When a robot's turret reaches the end of its turn, a hanging steel pin 28 mm thick strikes a cast-iron lug on the base, from either side, and this piece softens the contact. The lug is 54 × 30 mm at its foot and 26 mm high, with sides sloping 5° and, in the middle of its top, a well 16 mm wide and 4 mm deep with an M6 thread; the pin strikes the long sides with up to 13 kN at the drive's peak. So that the pin can lean far enough over, nothing may stand more than 22 mm from the lug's centre line or 30 mm above its foot; oil and coolant reach the place, and 1,500 pieces are needed a year.

Even spread over 28 × 20 mm, 13 kN is 23 MPa, more than a rubber block should carry. So the rubber is only a cap, and the iron inside it takes the force once the cap is squashed.

NBR stands oil and coolant. The cap is compression-moulded, with its hollow shaped to the lug; the 5° sides let it off the core and on to the iron.

Outside it measures 64 × 42 mm, which keeps it 21 mm from the centre line. That leaves 6 mm of rubber at the foot of the struck sides, and nearly 8 mm at the top. It stands 28 mm high, 2 mm over the lug.

In the middle, the rubber dips into the lug's well, with a 6.6 mm hole for an M6 screw. The head lies in a 12 mm recess, 4 mm deep, out of the pin's way; it must be a button head, 3.3 mm high, as a cap head would stand 2 mm proud. Under it are only 2 mm of rubber, which can't keep a screw tight, so the cap is also glued to the lug, and the screw goes in with locking compound and is turned only until its head rests on the rubber. The upper edges are rounded by 3.6 mm, so that the leaning pin doesn't tear them.

CAD program (build123d, mm):

```python
"""Buffer."""

import math
from collections import namedtuple
from build123d import *

Holes = namedtuple("Holes", "name axis level spots d depth kind through spot_face pitch point", defaults=[0])
Bore = namedtuple("Bore", "name axis level spot steps cored reliefs", defaults=[0, ()])  # steps: (diameter, level of its floor)
Flat = namedtuple("Flat", "name axis level u v")
Pocket = namedtuple("Pocket", "name axis level floor u v r")
Groove = namedtuple("Groove", "name axis level line")  # line: the corner circles of its inner wall
Wall = namedtuple("Wall", "name axis level floor line")  # of a cored opening
ArcSlots = namedtuple("ArcSlots", "name axis level floor spot r angles sweep width")  # each reaches sweep degrees to both sides of its angle
Stop = namedtuple("Stop", "cap lug height")


def polar(r, angle, centre=(0, 0)):
    return centre[0] + r * math.cos(math.radians(angle)), centre[1] + r * math.sin(math.radians(angle))


def grid(du, dv, centre=(0, 0)):
    return tuple((centre[0] + a * du, centre[1] + b * dv) for a, b in ((-1, -1), (1, -1), (1, 1), (-1, 1)))


def cleared(name, axis, level, spots, m, depth, spot_face=None):
    return Holes(name, axis, level, spots, CLEARANCE[m], depth, "drill", True, spot_face, 0)


def corners(points):
    """The corner circles (u, v, r) of a polygon (u, v, radius), anticlockwise; hollow corners have r < 0."""
    points = [(*p, 0)[:3] for p in points]
    if sum(a[0] * b[1] - a[1] * b[0] for a, b in zip(points, points[1:] + points[:1])) < 0:
        points.reverse()
    circles = []
    for before, (u, v, r), after in zip(points[-1:] + points, points, points[1:] + points[:1]):
        a, b = (Vector(p[0] - u, p[1] - v).normalized() for p in (before, after))
        bend = b.cross(a).Z
        centre = Vector(u, v) + (a + b) * (r / abs(bend) if r else 0)
        circles.append((centre.X, centre.Y, math.copysign(r, bend)))
    return circles


CLEARANCE = {3: 3.4, 4: 4.5, 5: 5.5, 6: 6.6, 8: 9, 10: 11, 12: 13.5, 16: 18.5}
LEAD_IN = 0.5
STOCK = 3
DRAFT = 2
DRILL_POINT = 140
GLAND_DEPTH = 1.5
GLAND_WIDTH = 2.65
CENTRE = (0, 0)
STOP_CROWN, STOP_WELL = 2, (16, 4)  # the buffer is a rubber cap on a cast lug, screwed down in a well
BUFFER = Stop([(*spot, 9) for spot in grid(32, 21)], [(*spot, 5) for spot in grid(27, 15)], 26)


def point(axis, level, u=0, v=0):
    return Vector({"X": (level, u, v), "Y": (u, level, v), "Z": (u, v, level)}[axis[-1]])


def sign(axis):
    return -1 if axis[0] == "-" else 1


def seat(axis, level=0, spot=CENTRE, turn=0):
    """The place on a face whose z looks along the axis."""
    return Plane(point(axis, level, *spot), point(axis, 0, 1, 0), point(axis, sign(axis))).location * Rot(0, 0, turn)


def oblong(u, v, r=0):
    return corners([(u[0], v[0], r), (u[1], v[0], r), (u[1], v[1], r), (u[0], v[1], r)])


def wraps(circles, inset=0):
    """Where a taut band round the circles meets, passes and leaves each: (centre, radius, three points)."""
    circles = [(u, v, r - inset) for u, v, r in circles]
    if len(circles) == 1:
        return [((u, v), r, [polar(r, start + 90 * k, (u, v)) for k in range(3)]) for u, v, r in circles for start in (0, 180)]
    normals = [math.degrees(math.atan2(b[1] - a[1], b[0] - a[0]) - math.acos((a[2] - b[2]) / math.dist(a[:2], b[:2]))) for a, b in zip(circles, circles[1:] + circles[:1])]
    arcs = []
    for (u, v, r), start, end in zip(circles, normals[-1:] + normals, normals):
        sweep = (end - start) % 360 if r > 0 else -((start - end) % 360)
        arcs.append(((u, v), r, [polar(r, start + sweep * k / 2, (u, v)) for k in range(3)]))
    return arcs


def outline(circles, axis, level, inset=0):
    """The sketch inside that band."""
    if len(circles) == 1:
        return Face(Wire.make_circle(circles[0][2] - inset, Plane(seat(axis, level, circles[0][:2], 37))))
    arcs, edges = wraps(circles, inset), []
    for (_, r, spots), (_, _, following) in zip(arcs, arcs[1:] + arcs[:1]):
        if r:
            edges.append(Edge.make_three_point_arc(*(point(axis, level, *s) for s in spots)))
        edges.append(Edge.make_line(point(axis, level, *spots[2]), point(axis, level, *following[0])))
    return Face(Wire(edges))


def prism(circles, axis, start, end, inset=0):
    with BuildPart() as part:
        extrude(outline(circles, axis, start, inset), abs(end - start), dir=point(axis, end - start).normalized())
    return part.part


def rod(d, axis, start, end, spot=CENTRE):
    return prism([(*spot, d / 2)], axis, start, end)


def pillow(circles, axis, widest, *ends, edge=0, draft=DRAFT, inset=0):
    """A cast or moulded body: the outline at its widest level, drafted toward one or two ends, whose edges are rounded."""
    with BuildPart() as part:
        loft([outline(circles, axis, level, inset + abs(level - widest) * math.tan(math.radians(draft))) for level in sorted((widest, *ends))], ruled=True)
        if edge:
            fillet([e for e in part.edges() if any(abs((e @ 0.5).dot(point(axis, 1)) - end) < 1e-4 for end in ends)], edge)
    return part.part


def spun(profile, axis="Z", spot=CENTRE, level=0):
    """A profile (radius, level, corner radius) revolved about the axis through the spot."""
    with BuildPart() as part:
        revolve(seat(axis, level, spot, 37) * outline(corners(profile), "Y", 0), Axis(point(axis, 0, *spot), point(axis, 1)))
    return part.part


def pilot_drill(holes):
    """Diameter and full depth of the drill that goes first."""
    if holes.kind == "tap":
        return round(holes.d - holes.pitch + 0.01, 1), holes.depth + (0 if holes.through else 2.5 * holes.pitch)
    if holes.kind == "ream":
        return round(holes.d - 0.2, 1), holes.depth + 1
    return holes.d, holes.depth


def hole_profile(holes):
    d, depth = pilot_drill(holes)
    wide, up = holes.spot_face or (holes.d, 0.5)
    profile = [(0, up), (wide / 2, up)] + ([(wide / 2, 0), (holes.d / 2, 0)] if holes.spot_face else [])
    if holes.kind == "spot face":
        return profile[:3] + [(0, 0)]
    profile.append((holes.d / 2, -holes.depth))
    if holes.through:
        return profile + [(0, -holes.depth)]
    if d < holes.d:
        profile += [(d / 2, -holes.depth), (d / 2, -depth)]
    return profile + [(0, -depth - (d <= 25) * d / 2 / math.tan(math.radians((holes.point or DRILL_POINT) / 2)))]


def is_seat(step, d):
    """Small inner steps of a bore are only clearance, and stay as drilled."""
    return step == 0 or d > 27


def has_lead_in(bore, step, depth):
    d = bore.steps[step][0]
    return step == 0 or is_seat(step, d) and depth >= 7 and d not in bore.reliefs


def bore_profile(bore):
    """A stepped bore with a lead-in at its mouth and at each seat."""
    profile, top = [(0, STOCK), (bore.steps[0][0] / 2 + LEAD_IN, STOCK)], 0
    for step, (d, level) in enumerate(bore.steps):
        floor = -abs(level - bore.level)
        profile += [(d / 2 + LEAD_IN, top), (d / 2, top - LEAD_IN)] if has_lead_in(bore, step, top - floor) else [(d / 2, top)]
        profile.append((d / 2, top := floor))
    return list(dict.fromkeys(profile)) + [(0, top)]


def slot_arcs(slots, angle, inset=0):
    """The four arcs round one of the ArcSlots, anticlockwise and in the form of wraps()."""
    half, first, last = slots.width / 2 - inset, angle - slots.sweep, angle + slots.sweep
    sides = [(slots.spot, way * slots.r + half, [polar(slots.r + way * half, a, slots.spot) for a in (first, angle, last)[::way]]) for way in (1, -1)]
    ends = [(centre, half, [polar(half, start + 90 * k, centre) for k in range(3)]) for centre, start in ((polar(slots.r, last, slots.spot), last), (polar(slots.r, first, slots.spot), first + 180))]
    return [sides[0], ends[0], sides[1], ends[1]]


def arc_slot(slots, angle):
    rim = Wire([Edge.make_three_point_arc(*(point(slots.axis, slots.level, *s) for s in spots)) for *_, spots in slot_arcs(slots, angle)])
    with BuildPart() as slot:
        extrude(Face(rim), abs(slots.floor - slots.level), dir=point(slots.axis, -sign(slots.axis)))
    return slot.part


def cutters(feature):
    """What a machined feature takes away."""
    if isinstance(feature, Flat):
        return [prism(oblong(feature.u, feature.v), feature.axis, feature.level, feature.level + sign(feature.axis) * 4 * STOCK)]
    if isinstance(feature, Pocket):
        return [prism(oblong(feature.u, feature.v, feature.r), feature.axis, feature.level + sign(feature.axis), feature.floor)]
    if isinstance(feature, Wall):
        return [prism(feature.line, feature.axis, feature.level + sign(feature.axis), feature.floor)]
    if isinstance(feature, Groove):
        ends = feature.level + sign(feature.axis), feature.level - sign(feature.axis) * GLAND_DEPTH
        return [prism(feature.line, feature.axis, *ends, -GLAND_WIDTH) - prism(feature.line, feature.axis, *ends)]
    if isinstance(feature, ArcSlots):
        return [arc_slot(feature, angle) for angle in feature.angles]
    if isinstance(feature, Bore):
        return [spun(bore_profile(feature), feature.axis, feature.spot, feature.level)]
    return [spun(hole_profile(feature), feature.axis, spot, feature.level) for spot in feature.spots]


def machine(*features, turn=0):
    """Cuts faces, bores, pockets, grooves and holes in the piece that is being built, turned about its z."""
    for feature in features:
        add([Rot(0, 0, turn) * cutter for cutter in cutters(feature)], mode=Mode.SUBTRACT)


def stop_lug(stop, root=0):
    return pillow(corners(stop.lug), "Z", -root, stop.height, edge=2, draft=5, inset=-root * math.tan(math.radians(5)))


def cap_room(stop):
    with BuildPart() as room:
        add(stop_lug(stop))
        add(rod(STOP_WELL[0], "Z", stop.height - STOP_WELL[1], stop.height), mode=Mode.SUBTRACT)
    return room.part


stop = BUFFER

top = stop.height + STOP_CROWN
with BuildPart() as cap:
    add(pillow(corners(stop.cap), "Z", 0, top, edge=stop.cap[0][2] / 2.5, draft=1))
    add(cap_room(stop), mode=Mode.SUBTRACT)
    machine(cleared("screw", "+Z", top - STOP_WELL[1], (CENTRE,), 6, STOP_CROWN, (12, STOP_WELL[1])))

result = cap.part
```
